This part holds a propane connection together until there is a fire, then gives way so that the cylinder's own valve can close.

It sits on a 12.7 mm brass shank. Take the shoulder at the shank's front end as datum: it is 18.8 mm across and pushes on one end of the part. The rear wall of a hand nut, with a 13.3 mm hole, pushes on the other end, 11.5 mm away. The cylinder valve's 19 mm mouth surrounds the part in use.

Tightening by hand squeezes it with 540 N, at worst 900 N. Gas and a pull on the hose can raise that to 2500 N. Between 116 and 149 °C it must let the shank move back by at least 5 mm, with as little as 80 N of gas push. It works once. Quantity: 100,000 a year.

The part needs a sharp loss of strength inside a 33-degree window, so the resin decides. I take an easy-flow polycarbonate with a Vicat softening point of 130 °C. Standard grades, at about 145 °C, leave only 4 degrees below the limit.

The shape is a plain sleeve, 11.5 mm long with a 1.5 mm wall. At 2500 N its 69 mm² carries 36 MPa, about 60% of cold polycarbonate's yield. In a fire, 80 N still gives 1.2 MPa. A thicker wall would lower that stress and delay the collapse.

The bore is 13.1 mm at the shoulder, so the sleeve slides over the shank. Bore and outside both open by 0.6° a side towards the nut, to 13.3 and 16.3 mm. This gives draft for a straight-pull mould, keeps the wall even, and clears the valve's mouth. The wall is 1.5 mm because a 2 mm one misses the 5 mm of retreat by 0.5 mm: its 1100 mm³ of resin fills the ring between the shank and the valve's 19 mm mouth after 4.5 mm. At 1.5 mm there are 800 mm³, which fill 78% of the room left at 5 mm. The 5 mm of retreat must be proved in an oven.

CAD program (OpenSCAD, mm):

```openscad
// Thermal bushing.

$fn = 96;

DRAFT_ANGLE = 0.6;
FLOOR_AT = 24.5;
NOSE_AT = 3;
NOSE_L = 10;
SHANK_D = 12.7;
PLAY = 0.4;  // play of nut and bushing on the shank
BUSH_WALL = 1.5;  // thin enough for the soft resin to leave 5 mm of retreat
BUSH_L = FLOOR_AT - NOSE_AT - NOSE_L;

module bushing() {
    bore_r = (SHANK_D + PLAY) / 2;
    flare = BUSH_L * tan(DRAFT_ANGLE);

    rotate_extrude()
        polygon([
            [bore_r, 0],
            [bore_r + BUSH_WALL, 0],
            [bore_r + BUSH_WALL + flare, BUSH_L],
            [bore_r + flare, BUSH_L]
        ]);
}

bushing();
```
